An auxiliary switch with three cells reports whether a breaker is open. Its lower half guides a sliding plunger and holds the fixed contacts; 3,000 a year, 220 V, indoors.

Datum: x from the middle, y rearward from the line of the screws, z up from the plunger's sliding plane. Two M4 screws pass at x ±10. The plunger is a ladder: a front bar 47.6 wide from y -17.5 to -15, and three tines 7.6 wide at x 0 and ±20, which leave the switch at the rear. The breaker's shaft pushes it 4.6 forward at most. Springs push it back with about 10 N at rest, and the tray has to stop it there. Contact bridges on the tines reach 8.4 to either side.

Twelve brass contacts, 4 x 0.8, stand at y ±11.9, 6.2 either side of each tine's middle, their feet at z -1. An upper housing closes the switch at z 7.5.

The tray is guide, stop and insulator at once, which suits one injection moulding in flame-retardant PA6-GF30. It opens straight up and down without slides.

Its floor is the sliding plane, 2 thick, with walls of 2.2 round a room that ends at y -22.5, 0.4 mm beyond the front bar's furthest place. Three notches, 7.8 wide, in the rear wall let the 7.6 mm tines out and guide them.

Two barriers, 2.2 thick, separate the cells along the lines of the screws. They leave 0.5 mm beside the bridges. Their front ends lie at y -15, where the plunger's front bar comes to rest against them, so the stop needs no extra feature. The screws pass through bosses of 8.5 in the same barriers.

Twelve sockets, 1 deep, in the floor take the contacts' feet. Their walls slope by 5°, which leads the feet in from above.

CAD program (build123d, mm):

```python
"""Switch tray. The ends of its two barriers stop the plunger. Here the plunger's sliding plane lies at z 254, not at 0."""

from build123d import *

CUT = Mode.SUBTRACT


def span(middle, size):
    return (middle - size / 2, middle + size / 2)


def wide(size):
    return span(0, size)


def both(x):
    return (-x, x)


def grown(ends, by):
    return (ends[0] - by, ends[1] + by)


def grid(us, vs):
    return [(u, v) for u in us for v in vs]


DRAFT = 0.5
TAB_T = 0.8
AUX_CELL = 20
AUX_CELLS, AUX_SCREWS = (-AUX_CELL, 0, AUX_CELL), grid(wide(AUX_CELL), (0,))
AUX_X = wide(57.6)
AUX_Y = (-22.5, 13)
AUX_WALL = 2.2
AUX_FLOOR = 254
AUX_SPLIT = 261.5
AUX_BOSS = 8.5
AUX_FOOT = AUX_FLOOR - 2
AUX_TAB = (6.2, 11.9)
AUX_TAB_W = 4
AUX_TAB_SEAT = 1
TINE_W = 7.6
PLUNGER_STOP = -15


def oblong(u, v, r=0):
    with BuildSketch() as s:
        with Locations((sum(u) / 2, sum(v) / 2)):
            RectangleRounded(u[1] - u[0], v[1] - v[0], r) if r else Rectangle(u[1] - u[0], v[1] - v[0])
    return s.sketch


def pads(places, w, h, r=0):
    with BuildSketch() as s:
        with Locations(*places):
            RectangleRounded(w, h, r) if r else Rectangle(w, h)
    return s.sketch


def discs(places, d):
    with BuildSketch() as s:
        with Locations(*places):
            Circle(d / 2)
    return s.sketch


def prism(axis, sketch, ends, mode=Mode.ADD, draft=0):
    """Extrudes a sketch in (y, z), (x, z) or (x, y) along the third axis; draft narrows it toward the second end."""
    way = Vector(*(float(axis == a) for a in "xyz"))
    plane = {"x": Plane.YZ, "y": Plane.XZ, "z": Plane.XY}[axis]
    run = way * (ends[1] - ends[0])
    faces = [f if f.normal_at().dot(run) > 0 else -f for f in (Pos(way * ends[0]) * (plane * sketch)).faces()]
    extrude(faces, amount=run.length, taper=draft, mode=mode)


AUX_TAB_X = [x + dx for x, dx in grid(AUX_CELLS, both(AUX_TAB[0]))]


def switch_rim():
    return oblong(grown(AUX_X, AUX_WALL), grown(AUX_Y, AUX_WALL), 2.5)


barriers = discs(AUX_SCREWS, AUX_BOSS) + [oblong(span(x, 2.2), (PLUNGER_STOP, AUX_Y[1])) for x, _ in AUX_SCREWS]
with BuildPart() as p:
    prism("z", switch_rim(), (AUX_FOOT, AUX_SPLIT), draft=DRAFT)
    prism("z", oblong(AUX_X, AUX_Y, 0.6) - barriers + pads(grid(AUX_CELLS, AUX_Y[1:]), TINE_W + 0.2, 8), (AUX_FLOOR, AUX_SPLIT), CUT, -DRAFT)
    prism("z", pads(grid(AUX_TAB_X, both(AUX_TAB[1])), AUX_TAB_W + 0.1, TAB_T + 0.1), (AUX_FLOOR - AUX_TAB_SEAT, AUX_FLOOR), CUT, -5)
    prism("z", discs(AUX_SCREWS, 4.3), (AUX_FOOT, AUX_SPLIT), CUT, -DRAFT)

result = p.part
```
